This crosshead of a two-finger gripper passes a cylinder rod's push and pull to both fingers' links. Datum is the centre of its top face.

- The rod, 6 mm across, comes down through its middle from above. A cap on the rod's end joins it from below: a 21 mm disc, 3 mm thick, with a 10.15 mm pilot 3 mm high and four M3 clearance holes on a 16 mm circle, at 45 degrees to x. The disc's top lies 5 mm below datum.
- Pins with 4.45 mm journals run along y at x = ±18, 4 mm below datum. Links stand 8.2 mm apart on each.
- Highest position: stop screws meet its top at x = ±14, y = 0; the base plate is 2 mm above. Two button heads, 9.5 mm across and 2.75 mm high, hang from it at (−9.9, −9.9) and (9.9, 9.9).

Either pin may carry up to 150 N alone, up or down, for a million greased cycles in a damp place. Yearly need: 1,000.

Bores in two directions and a stepped underside call for milling; I use 6061, anodised. Both pin holes are made in one clamping, so they stay parallel.

A 22 mm hub, 5 mm thick, has a 10.2 mm bore for the pilot and four M3 threads. Lugs 8 mm wide and 8 mm high run out to 22.5 mm. Below the hub they start 10.7 mm from the centre, which leaves the cap's disc 0.2 mm, and they are set back 0.2 mm a side.

The pin holes are 4.5 mm. Between their lead-ins 7.4 mm bears, so the pressure is 150 / (4.45 × 7.4) = 4.6 MPa. Across the bore, 150 N × 18 mm on about 49 mm³ bends the hub with under 60 MPa.

A 0.6 mm chamfer round the top keeps the hub off the button heads. With a sharp edge it would touch them at the highest position.

The model, in build123d:

```python
"""Yoke. Its origin is the middle of the top face."""

from build123d import *

LEAD_IN = 0.3
M3 = 3
YOKE_PIN_X = 18
PIN_JOURNAL_D = 4.5
YOKE_L, YOKE_H, HUB_D, HUB_T, HUB_BLEND_R = 45, 8, 22, 5, 6
YOKE_CHAMFER = 0.6  # keeps the hub off the heads of the base screws
LUG_W = 8
LUG_STEP = 0.2  # each side of a lug is set back below the hub
YOKE_BORE = 10.2
CAP_PCD, CAP_SCREWS = 16, 4
CAP_D = 21
CAP_GAP = 0.2
CAP_HOLES = [(place.position.X, place.position.Y) for place in PolarLocations(CAP_PCD / 2, CAP_SCREWS, 45)]
LUG_FROM = CAP_D / 2 + CAP_GAP


def mouths(builder, *diameters):
    """The round edges of these diameters."""
    return builder.edges().filter_by(GeomType.CIRCLE).filter_by(lambda edge: any(abs(2 * edge.radius - d) < 0.001 for d in diameters))


def yoke_outline():
    with BuildSketch() as outline:
        Circle(HUB_D / 2)
        Rectangle(YOKE_L, LUG_W)
        fillet([v for v in outline.vertices() if abs(v.X) < HUB_D / 2 and abs(abs(v.Y) - LUG_W / 2) < 0.01], HUB_BLEND_R)
    return outline.sketch


profile = yoke_outline()
with BuildPart() as yoke:
    extrude(profile, amount=HUB_T, dir=(0, 0, -1))
    chamfer(yoke.edges().group_by(Axis.Z)[-1], YOKE_CHAMFER)
    with BuildSketch(Plane.XY.offset(-HUB_T)):
        Rectangle(YOKE_L, LUG_W - 2 * LUG_STEP)
        Rectangle(2 * LUG_FROM, LUG_W, mode=Mode.SUBTRACT)
    extrude(amount=HUB_T - YOKE_H)
    Hole(YOKE_BORE / 2)
    with Locations(*CAP_HOLES):
        Hole(M3 / 2)
    chamfer(mouths(yoke, YOKE_BORE), LEAD_IN)
    with Locations(*[Location((x, way * LUG_W / 2, -YOKE_H / 2), (-90 * way, 0, 0)) for x in (YOKE_PIN_X, -YOKE_PIN_X) for way in (1, -1)]):
        CounterSinkHole(PIN_JOURNAL_D / 2, PIN_JOURNAL_D / 2 + LEAD_IN, counter_sink_angle=90)

result = yoke.part
```
